Take the slow output of a small planetary gear to a spur wheel beside it. The datum is the planet-side face of the output's ball bearing, and lengths are positive toward the wheel.

The planet carrier ends at 0 and has a hexagonal hole, 5 mm across flats and 4 mm deep. The bearing is 6 × 13 × 3.5 mm, with an inner ring 8 mm outside. The wheel lies from 4.7 to 9.4 mm: 41 teeth, module 0.7, profile shift -0.3, axis 18.55 mm away. A bronze bush with a 5 mm bore, which closes by 0.02 mm when pressed in, supports the far end. Its flange starts at 10.5 mm and the bush ends at 14.3 mm.

The pinion carries 1.2 N m in either direction, at about 100 rpm, and holds it standing while the hand grips. It runs in grease. Thirty are needed each year.

The centre distance leaves 12 teeth. So few would be undercut by a normal hob, and a profile shift of +0.3 just avoids that; it also matches the wheel's -0.3. The tooth force is 1.2 N m / 4.2 mm = 285 N. Over 4.7 mm of face, with a form factor of 0.3, that gives about 290 MPa in the root, so the gear is hobbed from 16MnCr5 and case-hardened.

It is one piece with its shaft, since a separate gear would have hardly any wall over a 6 mm shaft: the tooth root is 7.07 mm. Collars of 7 mm on both sides stay just below that, so the hob runs out freely. One collar also stops the bearing's ring.

The hexagon is 4.96 mm across flats, bonded in the carrier. The bearing seat is ground to 6.008 mm and the far journal to 4.94 mm, after hardening. The teeth run from 4.5 to 9.8 mm, past both faces of the wheel. The last shoulder stands 0.1 mm off the bush's flange.

The model, in CadQuery:

```python
"""Output pinion. Z runs toward the wheel from the hexagon's free end, which lies 3.9 mm before the brief's datum, the bearing's planet-side face."""

import math
import cadquery as cq

RUN, PRESS = 0.04, 0.04
M5 = 0.008
WHEEL_M = 0.7
PINION_TEETH = 12
SHIFT, BACKLASH = 0.3, 0.08  # in modules: the profile shift, and how much thinner each tooth is cut for backlash


def toward(start, length, angle):
    return start[0] + length * math.cos(math.radians(angle)), start[1] + length * math.sin(math.radians(angle))


def length(steps):
    return sum(step[1] for step in steps)


BUSH_BORE = 5
JOURNAL = BUSH_BORE - RUN - PRESS / 2  # a bush closes as it is pressed in
BEARINGS = {"683": (3, 7, 3, 4.3), "618/4": (4, 9, 2.5, 5.2), "618/6": (6, 13, 3.5, 8)}  # bore, outside, width, inner ring
OUTPUT_RACE = BEARINGS["618/6"][2]
CARRIER_HEX = 5
HEX_PLAY = 0.04
OUTPUT_PINION = [(6 + M5, 3.9), (6 + M5, OUTPUT_RACE), (7, 1), (WHEEL_M * (PINION_TEETH + 2 + 2 * SHIFT), 5.3), (7, 0.6), (JOURNAL, 3.5)]


def flank(steps, edge):
    """The (radius, z) corners of a stepped outside, with every proud corner chamfered."""
    points, z = [], 0
    for k, (d, long) in enumerate(steps):
        drops = [(d - steps[j][0]) / 2 if 0 <= j < len(steps) else 9 for j in (k - 1, k + 1)]
        a, b = (max(min(edge, drop / 2, long / 4, d / 10), 0) for drop in drops)
        points += [(d / 2 - a, z)] * (a > 0) + [(d / 2, z + a), (d / 2, z + long - b)] + [(d / 2 - b, z + long)] * (b > 0)
        z += long
    return list(dict.fromkeys(points))  # steps of equal diameter share a point


def tooth_outline(module, teeth, shift=0.0, addendum=1.0, dedendum=1.25, backlash=BACKLASH):
    """For each involute tooth its two flanks as points, with the first tooth on +X."""
    pitch = module * teeth / 2
    base, root, tip = pitch * math.cos(math.radians(20)), pitch + module * (shift - dedendum), pitch + module * (shift + addendum)
    involute = lambda r: math.sqrt(max(r / base, 1) ** 2 - 1) - math.acos(min(base / r, 1))
    half = module * (math.pi / 2 + 2 * shift * math.tan(math.radians(20)) - backlash) / (2 * pitch) + involute(pitch)
    side = [(r, math.degrees(half - involute(r))) for r in (root + (tip - root) * k / 5 for k in range(6))]
    return [[[toward((0, 0), r, 360 * k / teeth + way * a) for r, a in side[::-way]] for way in (-1, 1)] for k in range(teeth)]


def gear(z, *form):
    """The outline of a spur gear at height z."""
    flanks = [side for tooth in tooth_outline(*form) for side in tooth]
    outline = cq.Workplane("XY", origin=(0, 0, z)).moveTo(*flanks[0][0])
    for k, side in enumerate(flanks):
        if k:
            outline = outline.lineTo(*side[0])
        outline = outline.spline(side[1:], includeCurrent=True)
    return outline.close()


def gaps(z, width, *form):
    """What the hob takes out of a blank."""
    rim = cq.Workplane("XY", origin=(0, 0, z)).circle(form[0] * (form[1] / 2 + 2)).extrude(width)
    return rim.cut(gear(z, *form).extrude(width))


def hex_flats(flats, long):
    """What the mill takes off a shaft to leave a hexagon that slips into a broached hole."""
    corners = (flats - HEX_PLAY) / math.cos(math.radians(30))
    return cq.Workplane("XY").circle(flats).polygon(6, corners).extrude(long)


steps = OUTPUT_PINION
pinion = (
    cq.Workplane("XZ")
    .polyline(flank(steps, 0.2) + [(0, length(steps)), (0, 0)])
    .close()
    .revolve(360, (0, 0, 0), (0, 1, 0))
    .cut(hex_flats(CARRIER_HEX, steps[0][1]))
    .cut(gaps(length(steps[:3]), steps[3][1], WHEEL_M, PINION_TEETH, SHIFT))
)

result = pinion
```
